On the left of a rover, a beam comes down from the rocker and ends at the pivot of the bogie, a two-wheeled arm. This part closes the beam's end and holds the pivot's shaft.

Datum: the pivot's axis, at the middle of the bogie's hub; x inboard, y forward, z up.

- Shaft: 7.95 mm, along x, standing out toward the bogie. A clip on it bears on this part at x 40.
- The bogie's nearer bearing (8 x 22 x 7 mm) has its inner ring at x 18. Only that ring may be touched; the hub, 31 mm across, turns right beside it.
- Beam: 15 mm square, at x 27, rising forward at 22° and starting 10.5 mm from the axis. M3 threads 11.5 and 24 mm from its end, in top and sides.
- The hub has two teeth, x 10 to 18, out to radius 26, starting 50° either side of straight down. This part must stop them after 30° of swing.
- Worst load: 77 N upward at x -56, with 23 N outward, 141 mm below the axis and 147 mm behind it.
- Yearly need: 20.

The load hangs far outboard and tries to lever the shaft out, so the bore takes all the width between bearing and clip: 22 mm, of which 21 bear between the lead-ins. About its middle the moment is 77 × 85 + 23 × 141 = 9800 N mm, with 23 × 147 = 3400 square to it. Together that is 10,400, which presses the plastic with 6 × 10,400 / (8 × 21²) = 18 MPa at the ends. Printed PETG takes that for a moment, though it is the most that I would ask of this bore. It is reamed to 8 mm for a close fit.

The piece is printed on its inboard face, so that the layers run along the beam and bending does not split them. The socket's side lies 2 mm above the bed there, and is printed on support.

The beam sits in a socket 36 mm deep, and four screws, two from above and two from the side, draw it into a corner. A 12 mm boss, 1.5 high, touches the inner ring and keeps the rest clear of the turning hub.

Below the hub a tooth spans 20° either side of straight down and reaches 8 mm past the part's outboard face. That leaves 30° to each of the hub's teeth.

CAD program (CadQuery, mm):

```python
"""Left bogie end."""

import math
import cadquery as cq

M3_HOLE, M3_BORE = 3.4, 7.6                     # clearance hole; counterbore for head and washer
INNER_RING_D = 12
SHAFT_BORE = 8
LEAD_IN = 0.5
BEAM = 15
HALF = BEAM / 2
FLANGE, PLAY, LONG_SOCKET_L = 3.5, 0.3, 36
SEAT = HALF + FLANGE                            # from a beam's axis to the face under a washer
PAIR_PITCH = 12.5
END_HOLES = (11.5, 11.5 + PAIR_PITCH)           # from a beam's end
BOGIE_AT, BOGIE_W, BOGIE_R = cq.Vector(190, -108, 141), 36, 15.5
BOGIE_END_X, BOGIE_GAP = 150, 1.5
ROCKER_BEAM_X = 163
TOOTH_R, TOOTH_ANGLE = 26, 40                   # the bogie's stop


def beam_from_bogie(x, slope, gap):
    """A beam's own axes, seen from the bogie pivot: x across it, y to its upper face, z along it from its end."""
    along = cq.Vector(0, math.cos(math.radians(slope)), math.sin(math.radians(slope)))
    return cq.Plane(origin=cq.Vector(x - BOGIE_AT.x, 0, 0) + along * gap, xDir=(-1, 0, 0), normal=along)


ROCKER_BEAM = beam_from_bogie(ROCKER_BEAM_X, 22, 10.5)


def cut_corners(x, y, c):
    """The corners of a rectangle, chamfered by c."""
    (x0, x1), (y0, y1) = x, y
    return [(x0 + c, y0), (x1 - c, y0), (x1, y0 + c), (x1, y1 - c), (x1 - c, y1), (x0 + c, y1), (x0, y1 - c), (x0, y0 + c)]


def corners(x, y):
    return [(x[0], y[0]), (x[1], y[0]), (x[1], y[1]), (x[0], y[1])]


def polar(r, angle):
    return r * math.cos(math.radians(angle)), r * math.sin(math.radians(angle))


def prism(plane, start, end, section):
    return cq.Workplane(plane).workplane(offset=start).polyline(section).close().extrude(end - start)


def frustum(plane, start, section, end, mouth):
    """A flat-sided body between two sections with parallel edges."""
    a = [plane.toWorldCoords((x, y, start)) for x, y in section]
    b = [plane.toWorldCoords((x, y, end)) for x, y in mouth]
    sides = [[a[i - 1], a[i], b[i], b[i - 1]] for i in range(len(a))]
    faces = [cq.Face.makeFromWires(cq.Wire.makePolygon(points, close=True)) for points in [a, b, *sides]]
    return cq.Workplane(obj=cq.Solid.makeSolid(cq.Shell.makeShell(faces)))


def bore(d, start, length, lead=LEAD_IN):
    """A through bore along x with a lead-in at each mouth."""
    r, end = d / 2, start + length
    points = [(start, 0), (start, r + lead), (start + lead, r), (end - lead, r), (end, r + lead), (end, 0)]
    return cq.Workplane("XY").polyline(points).close().revolve(360, (0, 0), (1, 0))


def sector(r0, r1, angle, span):
    """Part of a ring about x, centred on straight down."""
    a0, a1 = -90 - angle / 2, -90 + angle / 2
    return (
        cq.Workplane("YZ", origin=(span[0], 0, 0))
        .moveTo(*polar(r0, a0))
        .lineTo(*polar(r1, a0))
        .threePointArc((0, -r1), polar(r1, a1))
        .lineTo(*polar(r0, a1))
        .threePointArc((0, -r0), polar(r0, a0))
        .close()
        .extrude(span[1] - span[0])
    )


def sleeve(plane, back, length):
    """The wall round a beam's end, chamfered at its mouth."""
    (x0, x1), (y0, y1) = (-HALF, SEAT), (-SEAT - PLAY, SEAT)
    section, mouth = cut_corners((x0, x1), (y0, y1), 1), cut_corners((x0 + 1, x1 - 1), (y0 + 1, y1 - 1), 1)
    return prism(plane, -back, length - 1, section).union(frustum(plane, length - 1, section, length, mouth))


def cut_socket(part, plane, length, room=12, opening=14):
    """The screws draw the beam into the corner between top and closed side; the other faces have play."""
    (x0, x1), (y0, y1) = (-HALF - opening, HALF), (-HALF - PLAY, HALF)
    section = corners((x0, x1), (y0, y1))
    flare = corners((x0 - LEAD_IN, x1 + LEAD_IN), (y0 - LEAD_IN, y1 + LEAD_IN))
    part = part.cut(prism(plane, -PLAY, 70, section))
    part = part.cut(frustum(plane, length - LEAD_IN, section, length, flare))

    # two screws on top, two on the closed side: M3 clearance holes, and room for the heads above them
    for out in (plane.yDir, plane.xDir):
        seat = cq.Plane(origin=plane.origin + out * SEAT, xDir=plane.zDir, normal=out)
        points = [(s, 0) for s in END_HOLES]
        part = part.cut(cq.Workplane(seat).pushPoints(points).circle(M3_HOLE / 2).extrude(-(FLANGE + 0.1)))
        part = part.cut(cq.Workplane(seat).pushPoints(points).circle(M3_BORE / 2).extrude(room))
    return part


def blunt(part):
    """Takes the sharp tips off slanted walls, square to y and z."""
    tips = part.vertices().vals()
    y, z = max(v.Y for v in tips) - 0.4, max(v.Z for v in tips) - 0.4
    return part.intersect(cq.Workplane("XY").box(200, 200, 200).translate((0, y - 100, z - 100)))


def make_right_bogie_end():
    """The rocker's end of the bogie pivot; it holds the shaft."""
    inner, face = BOGIE_END_X - BOGIE_AT.x, -BOGIE_W / 2 - BOGIE_GAP
    end = (
        cq.Workplane("YZ", origin=(inner, 0, 0))
        .circle(BOGIE_R)
        .extrude(face - inner)
        .edges("%CIRCLE")
        .chamfer(0.8)
    )
    end = end.union(cq.Workplane("YZ", origin=(face, 0, 0)).circle(INNER_RING_D / 2).extrude(BOGIE_GAP))
    end = end.union(sleeve(ROCKER_BEAM, 4, LONG_SOCKET_L))
    end = end.union(sector(BOGIE_R - 2, TOOTH_R, TOOTH_ANGLE, (inner, face)))
    end = end.union(sector(BOGIE_R + 1, TOOTH_R, TOOTH_ANGLE, (face, face + 8)))
    end = cut_socket(end, ROCKER_BEAM, LONG_SOCKET_L)
    end = blunt(end)
    return end.cut(bore(SHAFT_BORE, inner, face + BOGIE_GAP - inner))


result = make_right_bogie_end().mirror("YZ")
```
